Small parallel levers keep a gripper's fingers straight as they open. Design the lever; each gripper has six, two grippers per robot, so 3,600 a year.

It joins two pivots 42 mm apart. At each, an M3 screw clamps it against the end of a 5 mm bush that turns in the neighbouring plate; the screw's head is 5.7 mm across and the lock nut 6.4 mm over its corners. It swings through 55°. The nearest lever in the same plane pivots 14 mm from ours, with ends of the same width, and the two must never touch.

If someone presses on the fingertip, a lever is pulled or pushed with about 700 N. Coolant gets everywhere.

This is a flat bar with two eyes. Laser cutting from 3 mm 6061-T6 sheet gives the outline without tooling; the holes are then drilled to 3.1 mm, since both levers of a pair must share the same centres. Anodising keeps the coolant off the metal.

The eyes are 8 mm across. They cover the nut's corners, and two neighbours 14 mm apart keep 6 mm between them. The bar between is 6 mm wide and runs into the eyes with 3 mm rounds.

The weakest section lies beside a hole: (8 - 3.1) × 3 = 14.7 mm², so 700 N gives 48 MPa. Pushed, the bar would buckle across its 3 mm thickness only at about 5 kN. The lever is the same both ways round, so it can't be fitted wrongly.

CAD program (CadQuery, mm):

```python
"""Link."""

import cadquery as cq

LINK_L = 42
LINK_W = 6
LINK_EYE = 8
LINK_T = 3
PIVOT_HOLE = 3.1

eyes = [(0, 0), (LINK_L, 0)]
bar = cq.Workplane("XY").center(LINK_L / 2, 0).rect(LINK_L, LINK_W).extrude(LINK_T)

link = (
    cq.Workplane("XY")
    .pushPoints(eyes)
    .circle(LINK_EYE / 2)
    .extrude(LINK_T)
    .union(bar)
    .edges("|Z")
    .filter(lambda e: abs(e.Center().y) > 1)
    .fillet(3)
    .faces(">Z")
    .workplane(origin=(0, 0, LINK_T))
    .pushPoints(eyes)
    .hole(PIVOT_HOLE)
)

result = link
```
